In a disc mould this fixed tube forms a ring of the cavity floor, guides a sliding ejector and lets air out to free the disc. Distances run back from the cavity floor.
- Around it: a holder with a 25.000 mm bore to 14.3, then 25.4 to 50.3, where the holder ends and keeps this part back.
- Inside: an ejector stem, 19.992 mm, sliding the full length on two lands, with an O-ring of its own near the rear. Where it meets its piston it has a root radius of 0.5 mm.
- Behind: a plate face at 55.3, with a 46 mm bore, 6 deep, that leads into an air cylinder. The bore's mouth flares to 47.4 mm over the first 1.2. In front of that face is a recess 54 mm across and 3.1 deep.
- It closes the cylinder against 5 bar and stops the ejector's piston at 60.3.
- Release air at 5 bar arrives in the 25.4 mm bore. Melt stays out of gaps up to 0.02 mm.
- Melt pressure 400 bar, mould up to 120 °C.
- Quantity: 40 a year.

The melt presses on a ring from 20 to 25 mm: 177 mm² × 40 = 7.1 kN. A flange, 53.8 mm across and 3 thick, passes this to the plate face. Behind it a 45.8 mm spigot with an O-ring closes the cylinder, and its end face stops the piston. The bore's rear chamfer is 0.6 mm, to clear the 0.5 mm radius at the stem's root. The 0.4 mm of the other edges would catch that radius, and the piston would wedge there 0.04 mm short.

The stem is 24.996 mm where the holder centres it. Air must pass that seat, so two flutes, 3 mm wide and 0.5 deep, start in the wider bore and lead to a ring groove. From there the last 2 mm are 24.97 mm across. This slit of 0.015 mm a side lets air out and keeps melt back. The front edge stays square, so it leaves no ridge on the disc.

In plain compression the ring groove is the weakest section: 7.1 kN on 131 mm² is 54 N/mm². The flanged foot is stressed more, since the load bends it over the 12.4 mm from the melt's ring to the plate face. Taken as a plain ring, 8 thick and from 20 to 46 mm across, it sees 6 × 7100 × 12.4 / (2π × 10 × 8² × ln 2.3) = about 160 N/mm² at the bore. Hardened H13 yields at over 1000 N/mm², so both hold.

It is turned from H13, hardened, then ground inside and out, since bore and seat must run true to each other.

The model, in CadQuery:

```python
"""Stationary sleeve. z runs forward from its rear end, where the piston stops, to the cavity floor at 60.3."""

import cadquery as cq

DIE_T = 81
INTER_T = 29
BACK_T = 10
INTER_W = DIE_T
RING_W = INTER_W + INTER_T
MIRROR_T = 16
STAMPER_T = 0.3
MIRROR_W = RING_W + BACK_T
STAMPER_W = MIRROR_W + MIRROR_T
CAVITY_W = STAMPER_W + STAMPER_T
PLAY = 0.03
EDGE = 0.4
BORE_EDGE = 0.6  # clears the 0.5 mm radius at the stem's root
ROOT = 0.5
SNUG = 0.004
SPIGOT_D = 46
FLANGE_D = 54
GUIDE_W = 76
GEAR_W = 86
SEAL_WIDE = 2.65
GUIDE_L = CAVITY_W - GUIDE_W
SLIT_L = 2

spigot_r = (SPIGOT_D - 0.2) / 2
flange_r = (FLANGE_D - 0.2) / 2
collar_r = 36 / 2
snug_r = (25 - SNUG) / 2
guide_r = (25 - PLAY) / 2
bore_r = 20 / 2
collar_top = GEAR_W - GUIDE_W

sleeve = (
    cq.Workplane("XZ")
    .moveTo(bore_r + BORE_EDGE, 0)
    .hLineTo(spigot_r - EDGE)
    .line(EDGE, EDGE)
    .vLineTo(5 - ROOT)
    .tangentArcPoint((ROOT, ROOT))
    .hLineTo(flange_r - EDGE)
    .line(EDGE, EDGE)
    .vLineTo(8 - EDGE)
    .line(-EDGE, EDGE)
    .hLineTo(collar_r + ROOT)
    .tangentArcPoint((-ROOT, ROOT))
    .vLineTo(collar_top - EDGE)
    .line(-EDGE, EDGE)
    .hLineTo(snug_r + ROOT)
    .tangentArcPoint((-ROOT, ROOT))
    .vLineTo(GUIDE_L - SLIT_L - 1)
    .hLineTo(guide_r)
    .vLineTo(GUIDE_L)
    .hLineTo(bore_r)
    .vLineTo(BORE_EDGE)
    .close()
    .revolve(360, (0, 0), (0, 1))
)

# grooves
for d, z, width in [(42.7, 1.3, SEAL_WIDE), (23.8, GUIDE_L - SLIT_L - 2, 2)]:
    groove = cq.Workplane("XY", origin=(0, 0, z)).circle(FLANGE_D / 2).circle(d / 2).extrude(width)
    sleeve = sleeve.cut(groove)

# air flutes
start, end = GUIDE_L - 18, GUIDE_L - SLIT_L - 0.3
flute = (
    cq.Workplane("XY")
    .box(0.5, 3, end - start)
    .edges("|X")
    .fillet(1.3)
    .translate((25 / 2 - 0.5 / 2, 0, (start + end) / 2))
)

result = sleeve.cut(flute).cut(flute.mirror("YZ"))
```
